A drive's red digits and keys sit behind a small door. It should hide the keys, let the lit digits show through, open with a fingernail and stay open at any angle.

Positions: mm left of the drive's right wall, behind its front face, above its underside. The opening runs from 7.3 to 48 left and from 131.8 to 160 up. A ledge 1.5 mm behind the front stops the door when shut. The hinge axis lies 5.4 behind, 157.3 up. Its block spans 9.8 to 46.3 left, with a 3 mm pin, 1.7 mm long, on each end. Round each pin's root is a collar, 4.2 mm across and 0.45 mm high. The door opens until it meets the shell's top, near 110°. It is pushed on from the front, before the front panel goes on the shell. 20,000 a year.

The door must be clear enough for lit digits, dark enough to hide keys, and springy. Tinted polycarbonate is all three, in one moulding with a slide for each ear.

- The pane is 40.5 x 28 mm and 1.5 mm thick, so it shuts flush on the ledge.
- Two ears, 1.5 mm thick, reach back to the pins. Their holes are 3.2 mm and the ears are rounded to 2.7 mm radius about the axis, so their rear ends take no more room as they turn.
- The ears stand 36.9 mm apart, but the collars measure 37.4 mm over both. The ears stay spread by 0.25 mm each, and the friction holds a pane of some 2 g at any angle.
- From the front, as asked, it won't go: between the right pin's end and the opening's edge there is 0.8 mm, and the ear is 1.5 mm thick. So the fitting must change: the door is held open at 90°, its pane level, and lowered over the pins, with the ears behind the panel. The left ear goes on first, then the pane is bowed until the right ear passes its pin.
- A hollow lip, 10 mm wide, stands 2.5 mm proud at the lower edge for a fingernail.

The model, in CadQuery:

```python
"""Window flap."""

import math

import cadquery as cq

DRIVE_W = 48
DRIVE_H = 160
FLAP_X, FLAP_Z, FLAP_T, FLAP_TAB = -7.5, 132, 1.5, (-20, -10)
PIVOT_Y = 5.4
PIVOT_Z = 157.3
PIVOT_D = 3
EAR_INSET = 0.6


def tab_outline(inset):
    """The finger tab's outline in (x, z), with every side moved inward by inset."""
    x0, x1 = FLAP_TAB[0] + inset, FLAP_TAB[1] - inset
    inner_x0, inner_x1 = FLAP_TAB[0] + 1.2 - inset, FLAP_TAB[1] - 1.2 + inset
    bottom, top = FLAP_Z + inset, FLAP_Z + 3.5 - inset
    inner_top = FLAP_Z + 2.2 + inset
    return [
        (x0, bottom),
        (inner_x0, bottom),
        (inner_x0, inner_top),
        (inner_x1, inner_top),
        (inner_x1, bottom),
        (x1, bottom),
        (x1, top),
        (x0, top),
    ]


EARS_X = (-DRIVE_W, FLAP_X - EAR_INSET - FLAP_T)

reach = DRIVE_H - PIVOT_Z
flap = cq.Workplane("XY").box(
    FLAP_X + DRIVE_W, FLAP_T, DRIVE_H - FLAP_Z, centered=False
).translate((-DRIVE_W, 0, FLAP_Z))

# finger tab, drafted by 2 degrees
tab = (
    cq.Workplane("XZ")
    .polyline(tab_outline(0))
    .close()
    .workplane(offset=2.5)
    .polyline(tab_outline(2.5 * math.tan(math.radians(2))))
    .close()
    .loft(ruled=True)
)
flap = flap.union(tab)

# pivot ears
for x in EARS_X:
    ear = (
        cq.Workplane("YZ", origin=(x, 0, 0))
        .moveTo(0, PIVOT_Z - reach)
        .lineTo(PIVOT_Y, PIVOT_Z - reach)
        .threePointArc((PIVOT_Y + reach, PIVOT_Z), (PIVOT_Y, DRIVE_H))
        .lineTo(0, DRIVE_H)
        .close()
        .moveTo(PIVOT_Y, PIVOT_Z)
        .circle(PIVOT_D / 2 + 0.1)
        .extrude(FLAP_T)
    )
    flap = flap.union(ear)

result = flap
```
